- Carries the left running gear and gearmotor of a small tracked robot, and holds up its deck.
- Datum: the road wheels' axis line. Positions are (rearward, up) in mm on the plate's inner face.
- Stub axles with M4 threads, outside: (-113, 33), (-60.5, 0), (-5.5, 0), (49.5, 0). A fifth moves from (103.5, 0) to (108.5, 0) to tension the track.
- Gearmotor, inside: axis (-31, 50.5), boss 7 mm, two M3 threads 17 mm apart fore and aft.
- Deck underside: 81 up. Its screws stand at ±32.5 and ±62.5 along, 7.5 mm inboard, and are driven from above; no spanner reaches below.
- Users want spare M3 holes at 8 mm pitch.
- Ground is 28.2 below the datum; keep 15 mm clear.
- Load: 32 N upward, 29 mm outboard.
- Dry, dusty rooms. 2,000 a year.

The axles and the motor bolt to one flat wall, so this is a flat plate with its top edge turned inward. I cut it by laser from 2 mm 5052-H32, which bends cold at a 2 mm inside radius, and anodise it.

Two tabs, each 46 mm long, meet the deck. The load bends them with 32 x 29 / (92 x 2² / 6) = 15 MPa, which is low. Between them the edge is cut 1.5 mm below the start of the bend, so only the tabs are folded. The tabs' 4.2 mm holes take self-clinching M3 nuts, since no spanner fits underneath.

Axle holes are 4.3 mm. The rear one is a slot 4.2 mm wide with 5 mm of travel. A 7.5 mm hole clears the motor's boss. Twelve spare holes sit behind it, and three groups of leaning slots lie between the axles.

The lower edge is 9 mm under the datum, which leaves 19 mm to the ground.

The model, in FreeCAD:

```python
"""Left side plate."""

import FreeCAD as App
import Part
from FreeCAD import Vector

SHEET = 2  # thickness
BEND_R = 2  # inside radius of the tabs' bends
M3_CLEAR, M4_CLEAR = 3.4, 4.3
PLATE_X = 76  # inner face of a side plate
WHEEL_1_Y, WHEEL_STEP = -60.5, 55
FIXED_WHEELS_Y = [WHEEL_1_Y + k * WHEEL_STEP for k in range(3)]
IDLER_Y, IDLER_RISE = -113, 33  # a rise is a height above the road wheels' axes
MOTOR_Y, MOTOR_RISE = -31, 50.5
DECK_RISE = 81  # its underside
SLOT_Y, SLOT_TRAVEL, AXLE_SLOT_W = 106, 5, 4.2  # the rear axle tensions the track
TAB_Y, TAB_X = (23.5, 69.5), 63.5
TAB_L, TAB_MIDDLE, TAB_STRAIGHT = TAB_Y[1] - TAB_Y[0], sum(TAB_Y) / 2, PLATE_X - BEND_R - TAB_X
TAB_ROOT = DECK_RISE - SHEET - BEND_R  # where the tabs' bend begins
PLATE_TOP, PLATE_BOTTOM, PLATE_TAIL = TAB_ROOT - 1.5, -9, 119.5
PLATE_CORNERS = [(-TAB_Y[1], 54, 8), (-128, 36.5, 7), (-70.5, PLATE_BOTTOM, 12), (PLATE_TAIL, PLATE_BOTTOM, 8), (PLATE_TAIL, 12, 8), (TAB_Y[1], 29.5, 15)]  # along, up, radius
MOTOR_HOLE_D = 7.5
CLINCH_SHANK_D = 4.2
GRID = 8  # pitch of vents and spare holes
VENT_GROUPS, VENT_RISE, VENT_L, VENT_W, VENT_LEAN = (-76, -27.5, 27.5), 23, 15, 2.4, 13
SPARE_Y, SPARE_RISE, SPARE_COLUMNS = 16.5, 58, 6
FRAME_SCREW_X, FRAME_SCREW_Y = 68.5, (-62.5, -32.5, 32.5, 62.5)
MOTOR_SCREW_STEP = 17


def hole(x, y, diameter):
    return Part.makeCylinder(diameter / 2, SHEET, Vector(x, y, 0))


def slot(x, y, between_centres, width, angle=0):
    a, r = between_centres / 2, width / 2
    wire = Part.Wire([
        Part.LineSegment(Vector(-a, -r, 0), Vector(a, -r, 0)).toShape(),
        Part.Arc(Vector(a, -r, 0), Vector(a + r, 0, 0), Vector(a, r, 0)).toShape(),
        Part.LineSegment(Vector(a, r, 0), Vector(-a, r, 0)).toShape(),
        Part.Arc(Vector(-a, r, 0), Vector(-a - r, 0, 0), Vector(-a, -r, 0)).toShape(),
    ])
    solid = Part.Face(wire).extrude(Vector(0, 0, SHEET))
    solid.Placement = App.Placement(Vector(x, y, 0), App.Rotation(Vector(0, 0, 1), angle))
    return solid


def side_plate_web():
    outline = [(-TAB_Y[1], TAB_ROOT), *[corner[:2] for corner in PLATE_CORNERS], (TAB_Y[1], TAB_ROOT)]
    points = [Vector(x, y, 0) for x, y in outline]
    web = Part.Face(Part.makePolygon(points + points[:1])).extrude(Vector(0, 0, SHEET))
    for along, up, radius in PLATE_CORNERS:
        corner = Vector(along, up, SHEET / 2)
        web = web.makeFillet(radius, [e for e in web.Edges if e.CenterOfMass.distanceToPoint(corner) < 0.01])

    # relief between the tabs
    cuts = [Part.makeBox(2 * TAB_Y[0], SHEET, SHEET, Vector(-TAB_Y[0], PLATE_TOP, 0))]
    cuts.append(hole(IDLER_Y, IDLER_RISE, M4_CLEAR))
    cuts += [hole(y, 0, M4_CLEAR) for y in FIXED_WHEELS_Y]
    cuts.append(slot(SLOT_Y, 0, SLOT_TRAVEL, AXLE_SLOT_W))
    # face of a 25 mm gearmotor: 7 mm boss, two M3 17 apart
    cuts.append(hole(MOTOR_Y, MOTOR_RISE, MOTOR_HOLE_D))
    for side in (-1, 1):
        cuts.append(hole(MOTOR_Y + side * MOTOR_SCREW_STEP / 2, MOTOR_RISE, M3_CLEAR))
    for column in range(SPARE_COLUMNS):
        for row in range(2):
            x = SPARE_Y + (column - (SPARE_COLUMNS - 1) / 2) * GRID
            cuts.append(hole(x, SPARE_RISE + (row - 0.5) * GRID, M3_CLEAR))
    for y in VENT_GROUPS:
        for k in (-1, 0, 1):
            cuts.append(slot(y + k * GRID, VENT_RISE, VENT_L - VENT_W, VENT_W, 90 + VENT_LEAN))
    return web.cut(cuts)


def bend(middle):
    x1, x2 = middle - TAB_L / 2, middle + TAB_L / 2
    section = Part.Face(Part.makePolygon([
        Vector(x1, TAB_ROOT, 0),
        Vector(x2, TAB_ROOT, 0),
        Vector(x2, TAB_ROOT, SHEET),
        Vector(x1, TAB_ROOT, SHEET),
        Vector(x1, TAB_ROOT, 0),
    ]))
    return section.revolve(Vector(0, TAB_ROOT, -BEND_R), Vector(-1, 0, 0), 90)


def tab(middle):
    """The straight part of a tab, going down from its bend."""
    end = -BEND_R - TAB_STRAIGHT
    straight = Part.makeBox(TAB_L, SHEET, TAB_STRAIGHT, Vector(middle - TAB_L / 2, DECK_RISE - SHEET, end))
    corners = [e for e in straight.Edges if abs(e.CenterOfMass.z - end) < 0.01 and abs(e.Length - SHEET) < 0.01]
    straight = straight.makeFillet(1, corners)
    return straight.cut([
        Part.makeCylinder(CLINCH_SHANK_D / 2, SHEET, Vector(y, DECK_RISE - SHEET, FRAME_SCREW_X - PLATE_X), Vector(0, 1, 0))
        for y in FRAME_SCREW_Y
        if abs(y - middle) < TAB_L / 2
    ])


plate = side_plate_web()
for middle in (-TAB_MIDDLE, TAB_MIDDLE):
    plate = plate.fuse([bend(middle), tab(middle)])

result = plate.removeSplitter()
Part.show(result)
```
